We need the floor of a small syringe pump, 300 a year. It squares up the frame and carries the free end of the motor plate.

Datum: the lead screw's vertical axis and the level plane on which everything stands; x runs to the rear.

- The spine's foot, 10 thick and 62 wide, has its front at x = -29.5 and M4 threads at x = -24.5, y = ±14.
- Two posts with M3 threads stand at x = 59.5, y = ±26.
- The rear chassis has M3 nuts at x = 71.5, y = ±24.
- Pulleys turn 4 mm above the plane, at x = 0 and x = 52.3.

A fitter must reach the belt from below, and the four motor screws on a 31 mm square round x = 52.3, with 3 mm of tension travel. Nothing may project under the floor. Room: x = -29.5 to 85, 110 wide, 12 below the plane. Plunger thrust does not pass through here. Dry cabinet.

The part must join three neighbours flat and still leave the belt drive open from below. I mill it from 8 mm aluminium 6061-T6 and anodise it black.

The outline is 110.5 × 94 mm, with its corners cut by 7 mm. A window of 90 × 37 mm runs from x = -18 to 72, under both pulleys and all four motor screws. Its corners have a 4 mm radius for the cutter.

All six fixing screws enter from below, into counterbores, so that the underside stays flat. The M4 heads sink 4.4 mm and leave 3.6 mm of metal to clamp; the M3 heads sink 3.4 mm and leave 4.6 mm. The window could not be much larger: 2.5 mm remains between it and the counterbores at the spine's foot, and 3.1 mm at the chassis screws.

CAD program (FreeCAD, mm):

```python
"""Base. z = 0 is its underside; the brief's level plane is its top face, at z = 8. x and y start at the lead screw's axis, as in the brief."""

import FreeCAD as App
import Part
from FreeCAD import Vector

CLEARANCE = {2: 2.2, 3: 3.4, 4: 4.5}
COUNTERBORE = {3: (6, 3.4), 4: (8, 4.4)}  # diameter, depth
SCREW_X = 32.5
BASE_T, BASE_W, BASE_CORNER = 8, 94, 7
PLATE_T, REAR_X = 3, 113.5
BASE_FRONT, BASE_REAR = PLATE_T - SCREW_X, REAR_X - SCREW_X
BASE_WINDOW_X, BASE_WINDOW = 27, (90, 37, 4)  # centre; length, width, corner radius; opens belt and motor screws from below
SPINE_T = 10
SPINE_X = PLATE_T + SPINE_T / 2 - SCREW_X
FOOT_SCREWS = [(SPINE_X, y) for y in (-14, 14)]
POSTS = [(59.5, y) for y in (-26, 26)]
CHASSIS_FEET = [(71.5, y) for y in (-24, 24)]


def mirrored(half):
    """A closed outline of (x, y) corners, from its half at -y."""
    return [*half, *((x, -y) for x, y in reversed(half))]


BASE_OUTLINE = mirrored([(BASE_FRONT, BASE_CORNER - BASE_W / 2), (BASE_FRONT + BASE_CORNER, -BASE_W / 2), (BASE_REAR - BASE_CORNER, -BASE_W / 2), (BASE_REAR, BASE_CORNER - BASE_W / 2)])


def outline(corners):
    """A face from (x, y) corners, anticlockwise."""
    points = [Vector(x, y, 0) for x, y in corners]
    return Part.Face(Part.makePolygon(points + points[:1]))


def drilled(part, points, way, d, depth):
    return part.cut([Part.makeCylinder(d / 2, depth, Vector(x, y, 0), way) for x, y in points])


def counterbored(part, points, way, thread, depth):
    part = drilled(part, points, way, CLEARANCE[thread], depth)
    return drilled(part, points, way, *COUNTERBORE[thread])


Z = Vector(0, 0, 1)

base = outline(BASE_OUTLINE).extrude(Z * BASE_T)

length, width, radius = BASE_WINDOW
window = Part.makeBox(length, width, BASE_T, Vector(BASE_WINDOW_X - length / 2, -width / 2, 0))
window = window.makeFillet(radius, [e for e in window.Edges if abs(e.CenterOfMass.z - BASE_T / 2) < 0.01])
base = base.cut(window)

base = counterbored(base, FOOT_SCREWS, Z, 4, BASE_T)
base = counterbored(base, POSTS + CHASSIS_FEET, Z, 3, BASE_T)

result = base.removeSplitter()
Part.show(result)
```
